A rover's wheel drive has a motor housing and a gear housing, bolted face to face. Between them, this piece carries the front bearing of the motor's shaft and lines the housings up.

Measured from the joint face, positive toward the gears:

- Motor housing: 70 mm recess, floor at −6 mm, three M3 threads 7 mm deep on a 60 mm circle.
- Gear housing: 70 mm bore from +1.2 to +6.5 mm, with an O-ring before it.
- Bearing: 8 x 16 x 5 mm, from −1 to +4 mm. It locates the shaft both ways.
- Shaft: 8 mm, with a snap ring 10.2 mm across just beyond the bearing.
- The reducer's hub begins at +6.9 mm.
- Thrust: about 65 N either way; speed 3,000 rpm.
- Grease on the gear side. Make eight a year.

The shaft has to run true to both housings, so one rim centres all three. I turn a 6061-T6 disc 12 mm thick and 69.98 mm across. Half of it sits in the motor housing and half stands proud into the gear housing, where 4 mm guides behind the O-ring's step. Rim and bearing seat are cut in one chucking, so they share an axis.

The bearing's seat is 16.02 mm, with room for retaining compound. Toward the gears, a 2 mm lip backs the outer ring. Toward the motor only the compound holds it, which 65 N allows. The lip's 13 mm hole passes the snap ring and keeps off the inner ring.

Three counterbores, 7.5 mm deep, sink the M3 heads below the face, well clear of the reducer, and let a 10 mm screw reach its thread.

The part in FreeCAD (millimetres):

```python
"""End shield. z runs toward the gears, and the joint face lies on z = 58."""

import math
import FreeCAD as App
import Part
from FreeCAD import Vector

Z = Vector(0, 0, 1)
CLEAR = {3: 3.4}
SLIP = 0.04  # comes off a spigot
BOND = 0.02  # room for retaining compound


def ring(pcd, count, z, first=0):
    """Points on a bolt circle."""
    angles = [math.radians(first + 360 * k / count) for k in range(count)]
    return [Vector(pcd / 2 * math.cos(a), pcd / 2 * math.sin(a), z) for a in angles]


B688_OD, B688_W = 16, 5
SHIELD_Z, SHIELD_T, SHIELD_D, SHIELD_PCD, SHIELD_SINK = 52, 12, 70, 60, 7.5  # its rim centres the motor, over 4 behind the O-ring
FRONT_BEARING_Z = SHIELD_Z + 5

edge = 0.4
top = SHIELD_Z + SHIELD_T
recess_end = FRONT_BEARING_Z - 1
seat_end = FRONT_BEARING_Z + B688_W
rim_r = (SHIELD_D - SLIP / 2) / 2
recess_r = 48 / 2
seat_r = (B688_OD + BOND) / 2
bore_r = 13 / 2

# The (radius, z) corners of the turned section. Corners that stand out are chamfered.
outside = [
    (rim_r - edge, SHIELD_Z),
    (rim_r, SHIELD_Z + edge),
    (rim_r, top - edge),
    (rim_r - edge, top),
]
inside = [
    (recess_r + edge, SHIELD_Z),
    (recess_r, SHIELD_Z + edge),
    (recess_r, recess_end),
    (seat_r + edge, recess_end),
    (seat_r, recess_end + edge),
    (seat_r, seat_end),
    (bore_r + edge, seat_end),
    (bore_r, seat_end + edge),
    (bore_r, top - edge),
    (bore_r + edge, top),
]
points = [Vector(r, 0, z) for r, z in outside + inside[::-1]]
section = Part.Face(Part.makePolygon(points + points[:1]))
piece = section.revolve(Vector(0, 0, 0), Z, 360)

tools = []
for p in ring(SHIELD_PCD, 3, top, 60):
    for d, depth in ((CLEAR[3], SHIELD_T), (6, SHIELD_SINK)):
        tools.append(Part.makeCylinder(d / 2, depth, p, -Z))

for tool in tools:
    piece = piece.cut(tool)

result = piece.removeSplitter()
Part.show(result)
```
